- Pivot for a hand latch on a drone's arm, which also carries a satellite receiver.
- Datum: the top of an aluminium pedestal with an M5 thread at least 12 mm deep.
- The lever has a 6.1 mm bore, from 1.6 to 9.3 mm up. A wave washer above it needs a 0.7 mm gap.
- Above that the lever has a 12.7 mm pocket, open at its top, 13.6 mm up. It must swing freely.
- The receiver is 49 mm across and 13.5 mm high, and sticks on a 30 mm round base. Blade tips pass 42 mm above the datum.
- The lever pulls sideways with 105 N from the arm's weight, and up to eight times that for an instant in a hard landing.
- Wet with spray; made 600 times a year.

One turned piece does both jobs: shoulder screw below, table above. Stainless 303 turns well and needs no coating on its running surface.

The 5.96 mm shoulder is 10 mm long, which leaves the wave washer its 0.7 mm. A 10 mm neck rises through the lever's pocket to a 30 mm disc, 2.5 mm thick, with its top at 20.5 mm. The disc clears the lever by 4.4 mm, and the receiver's top stays 8 mm under the blades. Two 3 mm holes in the disc take a pin spanner.

The M5 stud is 9.5 mm long, with a 3.8 mm relief so that the shoulder seats. That relief is the weak spot. The steady pull acts 7.05 mm above the relief's lower end and bends it there to about 137 MPa. The landing peak would pass its yield unless the tightened shoulder shares the load, which a drop test must show.

The part in CadQuery (millimetres):

```python
"""GNSS post. Takes the place of the latch's shoulder screw on the two front arms."""

import cadquery as cq

RELIEF = 1.6
LEAD = 0.5  # chamfer at the stud's end
SHOULDER_D, SHOULDER_L, STUD_L = 6, 10, 9.5  # ISO 7379 shoulder screw 6 x 10, M5, over a wave washer
POST_NECK = 10
POST_H = 20.5
POST_DISC = (30, 2.5)
SPANNER_HOLES = [(10, 0), (-10, 0)]  # for a pin spanner


def lathe(points):
    """A half section (radius, z), to revolve about Z."""
    return cq.Workplane("XZ").polyline(points).close()


(disc, t), r = POST_DISC, SHOULDER_D / 2 - 0.02
result = (
    lathe([(0, POST_H), (disc / 2, POST_H), (disc / 2, POST_H - t), (POST_NECK / 2, POST_H - t), (POST_NECK / 2, SHOULDER_L), (r, SHOULDER_L),
           (r, 0), (1.9, 0), (1.9, -RELIEF), (2.5, -RELIEF), (2.5, -STUD_L + LEAD), (2.5 - LEAD, -STUD_L), (0, -STUD_L)])
    .revolve(360, (0, 0, 0), (0, 1, 0))
    .faces(">Z")
    .workplane(origin=(0, 0, 0))
    .pushPoints(SPANNER_HOLES)
    .hole(3)
)
```
